Requirements for a small bearing in a tracked robot's foot. It carries the outer end of the track's drive sprocket, whose inner end sits on the gearmotor's shaft.
- Journal: steel, 7.95 mm in diameter and 7.5 mm long, with a 16 mm shoulder at the sprocket.
- Housing: a steel plate 5 mm thick with a reamed 12 mm hole. The journal's shoulder stops 1.5 mm short of the plate's inner face, and its end lies 6 mm beyond that face.
- The sprocket must not drift outward by more than about 0.5 mm.
- Load up to 350 N across the axis, at up to 95 rpm; driven in short trips.
- Greased at assembly; floor dust about.
- Two to a robot, 40 a year.

At 95 rpm the journal slides at only 0.04 m/s, so a plain bearing is enough. Free-machining brass runs well on greased steel and turns quickly from bar.

The outside is 12.03 mm, a light press in the 12 mm hole, with a tapered end to start it. The bore of 8 mm is meant to leave 0.05 for the grease, but the press closes it by about 0.025, half of that. So it is reamed to 8 mm again once the bush is in the plate. The bush reaches 2 mm beyond the plate, so it covers the journal to its end. The load gives 350 / (8 x 6.4) = 6.8 MPa, which is modest for brass at this speed.

A flange, 16 mm across and 1.2 thick, lies on the plate's inner face. It stops the bush from being pushed out, and it faces the sprocket's shoulder at 0.3 mm, so it also limits the sprocket's drift.

The part in OpenSCAD (millimetres):

```openscad
// Stub bush.

$fn = 96;

TRACK_PLATE_T = 5;

end = TRACK_PLATE_T + 2;

// Revolves a profile of corners [radius, height] about z.
module revolved(profile) {
    rotate_extrude()
        polygon(profile);
}

revolved([
    [4.3, -1.2],
    [8, -1.2],
    [8, 0],
    [6.015, 0],
    [6.015, end - 0.5],
    [5.5, end],
    [4, end],
    [4, -0.9]
]);
```
